- Fills one cold air passage of a brazed aluminium plate heat exchanger. Cold dry air flowing up through it precools warm wet air in the layers on both sides.
- Passage: 84 mm wide, 5 mm between its two parting sheets, 212 mm high between its end bars.
- Air enters and leaves through the same long side, by openings 23 mm high at the bottom and top ends. It must spread over the full width.
- The parting sheets are 1 mm thick and clad with braze metal on both faces.
- Four such passages share 0.042 kg/s of air and return about 0.9 kW. The whole dryer may lose 0.4 bar.
- Pressure 14 bar, here and in the wet layers; the sheets must be held together against it. The core's two outer sheets are 6 mm thick.
- 4800 a year, four to each exchanger.

Bare sheets would give the air only 2 × 84 × 168 mm = 0.03 m² over the finned length. A folded fin of 0.15 mm strip at 1.2 mm pitch adds some 70 walls with about 0.11 m². It is lanced and folded from 3003, which can be furnace brazed to the clad sheets.

- Height 5 mm, the same as the passage, so that the flat crests touch both sheets and braze along their length.
- The walls are also ties. Each holds 1.05 mm of open sheet: 1.4 × 1.05 / 0.15 = 9.8 MPa, against about 40 MPa yield for 3003 softened in the furnace.
- Every 14 mm the wave steps aside by half a pitch. New edges meet the air there and stir it, which improves heat transfer.
- Length 168 mm, twelve such strips. This leaves 22 mm free at each end, level with the side openings, where the air can spread across the width.
- No wall ties the free ends. The parting sheets have 14 bar on both faces there, and the core's outer sheets span the 22 mm: 1.4 × 22² / (2 × 6²) = 9.4 MPa. The fin's end strips take half of that load besides their own: 1.4 × (1.05 × 14 + 1.2 × 11) / (0.15 × 14) = 19 MPa on average, still under the 40 MPa.
- Width 83 mm, for about 0.5 mm of play at each side bar.

CAD program (FreeCAD, mm):

```python
"""Cold fin, lying flat: x runs across the passage, y up along it, and z from one parting sheet to the other."""

import FreeCAD as App
import Part
from FreeCAD import Vector

COLD_GAP = 5
CORE_FIN_T, CORE_FIN_PITCH, CORE_FIN_WALLS = 0.15, 1.2, 70
CORE_FIN_STRIP = 14
CORE_FIN_STRIPS = 12


def fin_strip(height, walls, shift):
    """A square wave across x, with a wall at x = shift and a crest on top after it."""
    t, pitch = CORE_FIN_T, CORE_FIN_PITCH
    strip = Part.makeBox((walls - 1) * pitch + t, CORE_FIN_STRIP, height, Vector(-t / 2, 0, 0))
    gaps = [
        Part.makeBox(pitch - t, CORE_FIN_STRIP, height - t,
                     Vector(shift + k * pitch + t / 2, 0, k % 2 * t))
        for k in range(-1, walls - 1)
    ]
    return strip.cut(gaps)


height = COLD_GAP
walls = CORE_FIN_WALLS
strips = CORE_FIN_STRIPS

waves = [fin_strip(height, walls, shift) for shift in (0, CORE_FIN_PITCH / 2)]
fins = [waves[k % 2].translated(Vector(0, k * CORE_FIN_STRIP, 0)) for k in range(strips)]

result = fins[0].multiFuse(fins[1:]).removeSplitter()
Part.show(result)
```
